- Job: pinion on a servomotor's shaft; it drives the turning axis of a welding robot.
- Datum: the motor's flange face, z along the shaft.
- Shaft: 22 mm, ends at z = 55, with an M6 thread in its end and a 6 mm key from z = 25 to 50.
- Driven gear: module 1.5, 121 teeth, 20°, unshifted, from z = 60 to 74, its axis 111 mm away.
- A lip seal, 45 × 62 × 8, sits in the housing from z = 22 to 30. The pinion passes through it, end first, as the motor goes in.
- Beyond the seal there is a 52 mm bore, open toward the driven gear and closed by a wall at z = 80.
- Torque: 8.3 N m continuous, 23 N m peak, both ways, up to 4,000 rpm.
- Grease on the gear side, none allowed at the motor.
- 1,500 a year.

The centre distance sets the teeth: 2 × 111 / 1.5 − 121 = 27. I make them 18 mm wide, 2 mm past the driven gear at each side. Their 43.5 mm tip is smaller than the 45 mm seal track, so the pinion can go through the seal without overstretching it. The free lip is a millimetre or more narrower than the track, though, and the teeth's edges could nick it. They therefore go through in a wrap of thin plastic film, which is pulled out while the neck stands in the lip. A 25° cone down to 42 mm then opens the lip.

The peak tooth force is 23 / 0.02025 = 1.1 kN, and the track runs at 9.4 m/s. Both want a hard surface, so I turn the piece from 42CrMo4 bar, hob it, harden it from track to teeth and grind bore and track. The 36 mm neck lies just under the tooth root, which lets the hob run out.

The keyway is slotted into a 28.2 mm groove at the bore's end, leaving 3.9 mm of wall. The bore bottoms on the shaft's end, and one M6 screw holds it there. Liquid gasket under the screw's head keeps grease from creeping past the seal through the bore and keyway. Only 4 mm is free beyond the gear, so the screw's head is sunk 7 mm.

The part in CadQuery (millimetres):

```python
"""S input gear."""

import math
import cadquery as cq

LEAD = 0.5  # lead-in chamfer of fits and turned edges
SEAL_RAMP = (1.5, 25)  # a seal track starts so much lower a side, under the free lip, and rises at this angle

SHAFT = (22, 55)  # the main motor's shaft: diameter, long
KEY = 6
KEY_DEPTH = 2.8  # DIN 6885: in the hub

START = 18
S_TRACK = (45, 42)  # the end of a track that enters a lip seal: diameter, level
NECK = 36
SCREW_BORE = (6.6, 69)
HEAD_BORE = 11

# Involute spur teeth of 20 degrees between two levels; one tooth points along x.
MODULE, TEETH = 1.5, 27
GEAR_START, GEAR_END = 58, 76
TIP = MODULE * (TEETH + 2)
BACKLASH = round(0.06 * MODULE, 2)  # each tooth is thinned by this share of the module

# A groove at the end of the bore, deeper than the keyway, into which the slotting tool runs out.
RECESS = (SHAFT[0] + 2 * KEY_DEPTH + 0.6, SHAFT[1] - 4, SHAFT[1] - 1)  # diameter, from, to


def polar(radius, angle):
    return radius * math.cos(angle), radius * math.sin(angle)


def flank():
    """(radius, half the tooth's angle) from root to tip."""
    pressure, pitch = math.radians(20), MODULE * TEETH / 2
    base, root = pitch * math.cos(pressure), TIP / 2 - 2.25 * MODULE
    half = (MODULE * math.pi / 2 - BACKLASH) / (2 * pitch) + math.tan(pressure) - pressure
    points = [(base, half)]
    for r in (0.6 * base + 0.2 * TIP, TIP / 2):
        a = math.acos(base / r)
        points.append((r, half - math.tan(a) + a))
    return [(root, half + 0.004)] + points


def gaps():
    """The room around the teeth."""
    step = 2 * math.pi / TEETH
    sketch = cq.Workplane("XY", origin=(0, 0, GEAR_START)).circle(TIP / 2 + 1)
    for k in range(TEETH):
        rising, falling = ([polar(r, k * step + way * a) for r, a in flank()] for way in (-1, 1))
        sketch = sketch.lineTo(*rising[0]) if k else sketch.moveTo(*rising[0])
        sketch = (
            sketch.lineTo(*rising[1])
            .threePointArc(rising[2], rising[3])
            .lineTo(*falling[3])
            .threePointArc(falling[2], falling[1])
            .lineTo(*falling[0])
        )
    return sketch.close().extrude(GEAR_END - GEAR_START)


track, neck, tip = S_TRACK[0] / 2, NECK / 2, TIP / 2
bore, screw, head = SHAFT[0] / 2, SCREW_BORE[0] / 2, HEAD_BORE / 2
ramp = SEAL_RAMP[0] / math.tan(math.radians(SEAL_RAMP[1]))

outside = [
    (track - LEAD, START),
    (track, START + LEAD),
    (track, S_TRACK[1] - ramp),
    (track - SEAL_RAMP[0], S_TRACK[1]),
    (neck, S_TRACK[1]),
    (neck, GEAR_START),
    (tip - LEAD, GEAR_START),
    (tip, GEAR_START + LEAD),
    (tip, GEAR_END - LEAD),
    (tip - LEAD, GEAR_END),
]
inside = [
    (bore + LEAD, START),
    (bore, START + LEAD),
    (bore, SHAFT[1]),
    (screw, SHAFT[1]),
    (screw, SCREW_BORE[1]),
    (head, SCREW_BORE[1]),
    (head, GEAR_END - LEAD),
    (head + LEAD, GEAR_END),
]

piece = cq.Workplane("XZ").polyline(outside + inside[::-1]).close().revolve(360, (0, 0, 0), (0, 1, 0))

recess = cq.Workplane("XY", origin=(0, 0, RECESS[1])).circle(RECESS[0] / 2).extrude(RECESS[2] - RECESS[1])
keyway = cq.Workplane("XY", origin=(0, 0, START)).box(
    bore + KEY_DEPTH, KEY, RECESS[1] + 1 - START, centered=(False, True, False)
)

result = piece.cut(recess).cut(gaps()).cut(keyway)
```
